Main shell of a pluggable optical module, carrying ports, optics, board and latch. Datum: x from front, y from centre, z from underside; mm.

- Cage: 18.35 × 8.5 section, x 9–78, stop at x 9; side fingers catch at x 27.1, 90 N.
- Lid: joint z 1.9, x 9.65–66; M1.6 screws at (13.3, ±6.9), (64.2, ±7.2). Its 0.8 walls run at y ±6.55, then ±8 behind x 30.
- LC ports: y ±3.125, z 4.245, catch x 3.7. Receptacle flanges Ø4 × 1.5 from x 13.95; 0.8 gasket ahead.
- Board: top z 3.25, screw x 63.6; 0.9-high chip x 39. Socket space below from x 66.
- Laser package: top z 6.745; 1 mm heat pads.
- Latch strip: 0.5 thick, z 2.0–6.1, moves 1.8 forward; Ø1.3 springs at y ±7.5, z 6.85.
- Handle: Ø1.2 pin tails at x 1.8, z 1.4; rests at z 9.6; 30 N.
- 50,000 yearly, 0–70 °C, shielding.

So many seats must agree with one another that they belong in one piece. Hot-chamber zinc casting gives them thin walls and little draft, and nickel plating keeps the shell conductive.

The die opens toward the lid, with one slide for the ports and one for each side. The side slides form the latch channels, the spring pockets and the finger recesses. The channels are 0.6 mm deep along their lower edge and 0.85 mm from z 2.6 up, where the latch strip needs room to flex inward. The ports taper by only 0.2° a side, from 4.73 to 4.65 mm, so they still guide the plug at both ends.

The top is 0.95 mm thick over the optics. A pedestal reaches down to 0.75 mm above the chip, which squeezes a 1 mm pad by a quarter. Grooves take the receptacle flanges, so plug force goes into the casting.

The finger shoulders lie above and below a pocket for the latch tip, with a 0.5 × 0.35 mm bevel at the edge. Only the tapped holes and the two pin holes are drilled, which spares the die thin core pins.

The model, in CadQuery:

```python
"""Body."""

import cadquery as cq
from math import radians, tan

LENGTH, WIDTH, HEIGHT = 78, 18.35, 8.5
SIDE = WIDTH / 2
STOP_X = 9  # the cage's mouth, 69 from the rear
SHOULDER_X, BEVEL_L, BEVEL_H = 27.1, 0.5, 0.35  # the cage's fingers bear here
CARD_Z, CARD_T = 2.25, 1
CARD_TOP = CARD_Z + CARD_T
LEDGE_X, LEDGE_Z, RAIL = 71.5, 7.2, 0.8
SEAM = 1.9
COVER_X0, COVER_X1 = 9.6, 66
PORT, PORT_Y = 4.69, 6.25 / 2
AXIS_Z = SEAM + PORT / 2
CATCH_X = 3.7  # the plug's square frame is 12.1 long, and stands out of the nose when latched
EAR_W, EAR_Z, LEVER_W = 4.4, 7.5, 2.6
PORT_DRAFT = 0.2  # the port stays within 4.65 to 4.75 from end to end
WINDOW_X, WINDOW_W = 7.9, 4.8
NOSE_X, NOSE_Z, NOSE_R = 0.3, -0.6, 2.2
DECK_X, DECK_Y, DECK_Z = 2.9, 7.7, 9.1
SILL_Y, SILL_Z = 5.8, 7
WEB_X, WEB_Z, MOUTH_STEP = 2.2, 4.2, 0.5
NOSE_UNDERSIDE = [(NOSE_X, NOSE_Z, 0.3), (4.6, NOSE_Z, 0.4), (5.4, 0.9, 0.4), (6.6, 0.9, 0.4), (8.3, -0.9, 0.4), (STOP_X, -0.9, 0.2), (STOP_X, 0), (COVER_X0, 0)]
DRAFT, BLEND, PAD_GAP = 2, 0.4, 0.8
BOX_H = 5
CEILING = AXIS_Z + BOX_H / 2 + PAD_GAP
SADDLE_X0, SADDLE_X1, BAY_X1 = CATCH_X + 8.9, 16.3, 65.2
BOSS_R, PEDESTAL, CHIP_GAP = 1.5, 6, 0.75
WALL, WALL_PLAY, WALL_DRAFT, JOG_X, OPTICS_Y, BAY_Y = 0.8, 0.1, 1, 30, 6.55, 8
SEAL_X, SEAL_T, SEAL_SLOT, SEAL_Y, SQUEEZE = SADDLE_X0 + 0.7, 0.8, 1.6, 5.4, 0.15
FLANGE_X, FLANGE_L, FLANGE_D, NECK_D, SEAT_PLAY = SEAL_X + SEAL_T - SQUEEZE, 1.5, 4, 2.92, 0.14
SCREW_D = 1.6
SCREW_L = 5
SCREW_SINK = 0.1
TAP_DRILL = 1.25
RUN_OUT = 0.6
FRONT_SCREW, REAR_SCREW = (13.3, 6.9), (64.2, 7.2)
SCREWS = [(x, s * y) for x, y in (FRONT_SCREW, REAR_SCREW) for s in (1, -1)]
BOARD_SCREW_X = 63.6
BOARD_SCREW_L = 4
TAPS = [*(((x, y, SEAM), SCREW_SINK + SCREW_L - SEAM + RUN_OUT) for x, y in SCREWS), ((BOARD_SCREW_X, 0, CARD_TOP), BOARD_SCREW_L - CARD_T + RUN_OUT)]  # mouth, depth of thread
SLIDER_T, SLIDER_PLAY = 0.5, 0.1
CHANNEL_Y = SIDE - SLIDER_T - SLIDER_PLAY
BEAM_L = 5.2
ARM_Z0, ARM_Z1, ARM_X = SEAM + SLIDER_PLAY, 6.1, 23.6
FINGER_Z = (ARM_Z0 + ARM_Z1) / 2
FINGER_W = 1.5
FINGER_DIP = 0.85
CAM_POCKET_X = 29.6
CAM_PLAY = 0.3
RECESS_Y = CHANNEL_Y - FINGER_DIP
SLOT_X0 = 4.3
TAB_X1 = 11.2
RELIEF, RELIEF_Z = 0.25, 2.6  # room for the slider's cheeks to give at the detent
SPRING_D = 1.3
SPRING_X = 3
SPRING_Y = 7.5
SPRING_Z = ARM_Z1 + 1.5 * SLIDER_T
POCKET, POCKET_X1 = SPRING_D + 0.2, TAB_X1 + 0.2
BRIDGE_Z = 9.6
PIVOT_X = 1.8
PIVOT_Z = 1.4
TAIL_D = 1.2
TAIL_DEPTH = 2.2
CRANK = 2
REST_X0, REST_X1, REST_Y, REST_W = 4.5, 5.6, 7, 1  # two pads on the deck stop the bail upright
CARD_GAP = 0.2
CHIP_X = 39
CHIP_H = 0.9


def both_sides(half):
    """The corners of a plan that is symmetric about the x axis, from those of its +y half."""
    return [(x, -y, r) for x, y, r in half] + half[::-1]


def outline(corners):
    """A polygon of (u, v) or (u, v, corner radius)."""
    points = [c[:2] for c in corners]
    face = cq.Sketch().polygon([*points, points[0]])
    for u, v, r in (c for c in corners if any(c[2:])):
        face = face.vertices(cq.selectors.NearestToPointSelector((u, v, 0))).fillet(r).reset()
    return face


def across(face, y0, y1):
    """Extrudes a side outline (x, z) from y0 to y1."""
    return cq.Workplane("XZ", origin=(0, y0, 0)).placeSketch(face).extrude(y0 - y1)


def prism(corners, z0, z1, angle=0, blend=0):
    """A plan outline grown from z0 to z1; it narrows on the way by its draft angle, and its far edges may be blended."""
    solid = cq.Workplane("XY", origin=(0, 0, z0)).placeSketch(outline(corners)).extrude(z1 - z0, taper=angle)
    if blend:
        solid = solid.faces(">Z" if z1 > z0 else "<Z").edges().fillet(blend)
    return solid


def block(x0, x1, y0, y1, z0, z1, r=0, angle=0, blend=0):
    """A rectangular pad or pocket with corners of radius r."""
    return prism([(x0, y0, r), (x1, y0, r), (x1, y1, r), (x0, y1, r)], z0, z1, angle, blend)


def wall_line(out, x0, x1, r):
    """A line that runs beside the middle of the cover's +y wall, so far out from it, as (x, y, corner radius)."""
    x = JOG_X - out * tan(radians(45 / 2))
    return [(x0, OPTICS_Y + out, r), (x, OPTICS_Y + out, r), (x + BAY_Y - OPTICS_Y, BAY_Y + out, r), (x1, BAY_Y + out, r)]


def u_slot(x, length, y, d):
    """A seat on a port's axis, open toward the cover, from x on."""
    lean = (AXIS_Z - SEAM) * tan(radians(1))
    return (
        cq.Workplane("YZ", origin=(x, 0, 0))
        .moveTo(y - d / 2 - lean, SEAM)
        .lineTo(y + d / 2 + lean, SEAM)
        .lineTo(y + d / 2, AXIS_Z)
        .threePointArc((y, AXIS_Z + d / 2), (y - d / 2, AXIS_Z))
        .close()
        .extrude(length)
    )


def port_core():
    """The transmit port: the square for the plug and the channel for its latch's ears."""
    grow = (SADDLE_X0 - NOSE_X) * tan(radians(PORT_DRAFT)) / 2
    a, b, top = PORT / 2 + grow, EAR_W / 2 + grow, EAR_Z - AXIS_Z
    core = (
        cq.Workplane("YZ", origin=(NOSE_X, PORT_Y, AXIS_Z))
        .polyline([(-a, -a), (a, -a), (a, a), (b, a), (b, top), (-b, top), (-b, a), (-a, a)])
        .close()
        .extrude(SADDLE_X0 - NOSE_X, taper=PORT_DRAFT)
    )
    # the floor steps down at the mouth
    mouth = (
        cq.Workplane("YZ", origin=(NOSE_X, PORT_Y, SEAM))
        .rect(PORT + 2 * grow, 2 * MOUTH_STEP)
        .extrude(WEB_X - NOSE_X, taper=DRAFT)
    )
    return core.union(mouth)


def side_pockets():
    """What is sunk into the +y side: slider channel, latch recess, cam pocket, spring pocket."""
    top, roof, way = ARM_Z1 + SLIDER_PLAY, SPRING_Z + POCKET / 2, SLIDER_T / 2 + SLIDER_PLAY
    pockets = across(outline([(0, -2), (SHOULDER_X, -2), (SHOULDER_X, top), (SLOT_X0, top), (SLOT_X0, HEIGHT), (0, HEIGHT)]), CHANNEL_Y, SIDE)
    pockets = pockets.union(across(outline([(0, RELIEF_Z), (ARM_X, RELIEF_Z), (ARM_X, top), (SLOT_X0, top), (SLOT_X0, HEIGHT), (0, HEIGHT)]), CHANNEL_Y - RELIEF, SIDE))
    # A chamfer clears the slider's bend
    pockets = pockets.union(
        cq.Workplane("YZ")
        .polyline([(CHANNEL_Y, -2), (CHANNEL_Y, NOSE_Z + 0.4), (CHANNEL_Y - 0.4, NOSE_Z), (CHANNEL_Y - 0.4, -2)])
        .close()
        .extrude(BEAM_L)
    )
    ramp = ARM_X - CRANK - 0.1
    pockets = pockets.union(prism([(ramp, CHANNEL_Y), (ramp + 1, RECESS_Y), (SHOULDER_X, RECESS_Y), (SHOULDER_X, SIDE - BEVEL_H), (SHOULDER_X + BEVEL_L, SIDE), (ramp, SIDE)], SEAM, top))
    pockets = pockets.union(block(SHOULDER_X, CAM_POCKET_X, RECESS_Y, SIDE, FINGER_Z - FINGER_W / 2 - CAM_PLAY, FINGER_Z + FINGER_W / 2 + CAM_PLAY))
    pockets = pockets.union(block(SPRING_X, POCKET_X1, SPRING_Y - POCKET / 2, SIDE, roof - POCKET, roof))
    # The tab comes in through the nose's face; the spring's end bears above and below its way
    return pockets.union(across(outline([(0, roof - POCKET - 0.2), (SPRING_X - 1, SPRING_Z - way), (SPRING_X, SPRING_Z - way), (SPRING_X, SPRING_Z + way), (0, SPRING_Z + way)]), SPRING_Y - POCKET / 2, SIDE))


def make_body():
    body = (
        across(outline([*NOSE_UNDERSIDE, (COVER_X0, SEAM), (LENGTH - 0.1, SEAM, 1.5), (LENGTH, LEDGE_Z - RAIL), (LENGTH, HEIGHT, 0.2), (NOSE_X, HEIGHT, NOSE_R)]), -SIDE, SIDE)
        .edges("|X and >Z")
        .chamfer(0.15)
    )
    body = body.cut(block(LEDGE_X, LENGTH + 1, RAIL - SIDE, SIDE - RAIL, HEIGHT, LEDGE_Z, 0.5, DRAFT, BLEND))
    body = body.cut(block(COVER_X1, LENGTH + 1, RAIL - SIDE, SIDE - RAIL, SEAM, LEDGE_Z - RAIL, 0.6, 1.5, BLEND))  # room for the host's socket

    # Nose: deck, sill, ports and latch windows
    body = body.union(block(DECK_X, STOP_X, -DECK_Y, DECK_Y, HEIGHT, DECK_Z, 0.3, DRAFT))
    body = body.faces(">Z").edges().chamfer(0.15)
    for y in (REST_Y, -REST_Y):
        body = body.union(block(REST_X0, REST_X1, y - REST_W / 2, y + REST_W / 2, DECK_Z, BRIDGE_Z, 0.3, DRAFT))
    body = body.cut(block(0, DECK_X, -SILL_Y, SILL_Y, SILL_Z, DECK_Z))
    body = body.cut(across(outline([(0, WEB_Z - 1), (NOSE_X, WEB_Z - 1), (NOSE_X + 0.7, WEB_Z, 0.8), (WEB_X, WEB_Z, 0.3), (WEB_X, SILL_Z), (0, SILL_Z)]), -PORT_Y, PORT_Y))
    for cut in (port_core(), side_pockets()):
        body = body.cut(cut).cut(cut.mirror("XZ"))
    for y in (PORT_Y, -PORT_Y):
        body = body.cut(block(CATCH_X, WINDOW_X, y - WINDOW_W / 2, y + WINDOW_W / 2, EAR_Z - 0.3, DECK_Z, 0.2))
        body = body.cut(block(DECK_X, CATCH_X, y - LEVER_W / 2, y + LEVER_W / 2, EAR_Z - 0.3, DECK_Z))
        # The cover floors the port's end; behind it, the saddle with its groove for the receptacle's flange
        body = body.cut(block(COVER_X0, SADDLE_X0, y - WINDOW_W / 2, y + WINDOW_W / 2, SEAM, SEAM + 0.3))
        body = body.cut(u_slot(SADDLE_X0 - 0.5, SADDLE_X1 - SADDLE_X0 + 1, y, NECK_D + SEAT_PLAY))
        body = body.cut(u_slot(FLANGE_X, FLANGE_L, y, FLANGE_D + 0.3))
    body = body.cut(block(SEAL_X, SEAL_X + SEAL_SLOT, -SEAL_Y, SEAL_Y, SEAM, SEAM + PORT, 0.2, 0.5))  # takes the port gasket

    # One bay for optics and board, and the slot for the card
    x, y = REAR_SCREW[0] - BOSS_R, REAR_SCREW[1] - BOSS_R
    body = body.cut(prism(both_sides([*wall_line(WALL / 2 + WALL_PLAY, SADDLE_X1, x, 0.6), (x, y, 1), (BAY_X1, y, 0.7)]), SEAM, CEILING, WALL_DRAFT, BLEND))
    body = body.cut(block(BAY_X1 - 1, COVER_X1 + 1, -y, y, SEAM, CARD_TOP + CARD_GAP, 0, DRAFT))
    body = body.union(block(BOARD_SCREW_X - BOSS_R, BAY_X1 + 0.5, -BOSS_R, BOSS_R, CEILING, CARD_TOP, 1, WALL_DRAFT))  # the board is screwed to this boss
    body = body.union(block(CHIP_X - PEDESTAL / 2, CHIP_X + PEDESTAL / 2, -PEDESTAL / 2, PEDESTAL / 2, CEILING, CARD_TOP + CHIP_H + CHIP_GAP, 0.5, DRAFT))  # takes the retimer's heat

    for mouth, depth in TAPS:
        body = body.cut(cq.Workplane("XY", origin=mouth).circle(TAP_DRILL / 2).extrude(depth + RUN_OUT))
        body = body.cut(cq.Workplane("XY", origin=mouth).circle(SCREW_D / 2).extrude(depth))
    for s in (1, -1):
        body = body.cut(cq.Workplane("XZ", origin=(PIVOT_X, s * CHANNEL_Y, PIVOT_Z)).circle(TAIL_D / 2).extrude(s * TAIL_DEPTH))
    return body


result = make_body()
```
